A stirring wire keeps granules moving in the throat of a drone's spreader, and this part carries it on a small gearmotor below. Heights count from the motor's mounting face. The motor's shaft is 4 mm in diameter, reaches up to 12 mm, and has a flat 1.5 mm from its axis from 4 mm upward. It stalls at 1 N m. Round the shaft, a 7 mm boss stands 2.5 mm high. Two plates with 10.6 mm holes lie between motor and throat; the upper one's top, at 15 mm, is the throat's floor. A V-ring for a 10 mm shaft turns with the part and seals on that floor. The 4 mm wire lies across the axis at 24 mm and must come out for cleaning; a 2.6 mm hole can be drilled through it on the axis. Above, the throat is open. Pesticide granules and damp surround it. 150 are needed a year.

The V-ring and the 10.6 mm holes both call for a 10 mm round, so this is a plain turned pin, 29 mm long. Stainless steel 303 resists pesticide and damp, and cuts well.

It starts 3.5 mm above the motor's face, 1 mm clear of the boss, so it rubs on nothing. A reamed 4 mm bore, 10 deep, takes the upper 8.5 mm of the shaft. An M3 set screw 4 mm from the lower end bears on the flat and carries the torque; its hold at the 1 N m stall has to be tested.

The wire passes through a 4.1 mm cross hole, 20.5 mm above the lower end. An M4 thread runs down from the top end to meet it. A dog-point screw there enters the wire's own hole and keys it, so the wire can neither slide nor turn. With this one screw out, the wire is drawn out sideways from above, while hub and seal stay in place. Both ends are chamfered by 0.5 mm, which helps the V-ring over the edge.

The part in CadQuery (millimetres):

```python
"""Agitator hub; z = 0 is its lower end, 3.5 mm above the motor's face."""

import cadquery as cq

M4_CORE = 3.3
GEARMOTOR_SHAFT = 4
STIR_D = 10
STIR_H = 29
STIR_BORE_H = 10
STIR_SET_Z = 4
STIR_WIRE_Z = 20.5
WIRE_D = 4

hub = (
    cq.Workplane("XY")
    .circle(STIR_D / 2)
    .extrude(STIR_H)
    .faces("|Z")
    .edges()
    .chamfer(0.5)
    .copyWorkplane(cq.Workplane("YX"))
    .pushPoints([(0, 0)])
    .cskHole(GEARMOTOR_SHAFT, GEARMOTOR_SHAFT + 0.6, 90, STIR_BORE_H)
    .pushPoints([(0, 0)])
    .hole(GEARMOTOR_SHAFT - 0.2, STIR_BORE_H + 1)
    .copyWorkplane(cq.Workplane("YZ", origin=(STIR_D / 2, 0, 0)))
    .pushPoints([(0, STIR_SET_Z)])
    .hole(3, STIR_D / 2)
    .pushPoints([(0, STIR_WIRE_Z)])
    .hole(WIRE_D + 0.1)
    .copyWorkplane(cq.Workplane("XY", origin=(0, 0, STIR_H)))
    .pushPoints([(0, 0)])
    .hole(4, STIR_H - STIR_WIRE_Z)
    .pushPoints([(0, 0)])
    .hole(M4_CORE, STIR_H - STIR_WIRE_Z + 1.5)
)

result = hub
```
